The front of each boot of a small toy robot rests on a free roller, which follows the driven rear wheels at about 0.2 m/s and is dragged sideways whenever the toy turns. It runs on a fixed steel pin of 2 mm, 7 mm above the floor, between two posts 5 mm across whose faces are 12.6 mm apart, and comes through a sole opening 13.4 mm square at 2 to 3.5 mm above the floor. At worst the whole toy, 5 N, stands on one roller; floors are hard and dry, nobody will oil it, and 200,000 are needed a year.

Running dry on steel and skidding sideways on the floor both call for a slippery, wear-resistant plastic, so the roller is moulded in acetal and needs no bush or tyre.

The pin's height fixes the diameter at 14 mm. A width of 12 mm leaves 0.3 mm at each post. The bore is 2.15 mm in the middle and opens to 2.27 mm at the ends, which lets the core pins draw from both sides. Even if only the middle 4 mm bears, 5 N on 2 × 4 mm is 0.6 MPa.

A solid roller would sink as it cools and lose its roundness. Pockets from both ends leave a rim of about 1.7 mm, a web of 1.6 mm and a hub of 4.8 mm, which runs against the posts. The rim's ends are bevelled by 0.6 mm, so that no sharp edge scrapes along when the toy turns.

The model, in FreeCAD:

```python
"""Roller, drawn about its middle with its axis along Z. In the boot this axis lies level, 7 mm above the floor."""

import math
import FreeCAD as App
import Part
from FreeCAD import Vector

DRAFT = 0.7
SLOPE = math.tan(math.radians(DRAFT))


def lathe(profile):
    """A revolved feature from (radius, w) corners, with w rising along Z."""
    cones = [Part.makeCone(r1, r2, w2 - w1, Vector(0, 0, w1)) for (r1, w1), (r2, w2) in zip(profile, profile[1:])]
    return cones[0].multiFuse(cones[1:]).removeSplitter()


def pin(d, tip, root, slope=SLOPE):
    """A round post or hole, d across at its tip, with draft toward its root."""
    length = abs(root - tip)
    return Part.makeCone(d / 2, d / 2 + slope * length, length, Vector(0, 0, tip), Vector(0, 0, root - tip))


RUNNING = 2.15
ROLLER_D, ROLLER_WIDE = 14, 12

half = ROLLER_WIDE / 2
part = lathe([(ROLLER_D / 2 - 0.7, -half), (ROLLER_D / 2 - 0.06, 0.6 - half), (ROLLER_D / 2, 0), (ROLLER_D / 2 - 0.06, half - 0.6), (ROLLER_D / 2 - 0.7, half)])
for way in (1, -1):
    part = part.cut(pin(ROLLER_D - 3.6, way * 0.8, way * (half + 1)).cut(pin(4.8, way * (half + 2), 0)))
part = part.cut(lathe([(RUNNING / 2 + 0.07, -half - 1), (RUNNING / 2, 0), (RUNNING / 2 + 0.07, half + 1)]))

result = part.removeSplitter()
Part.show(result)
```
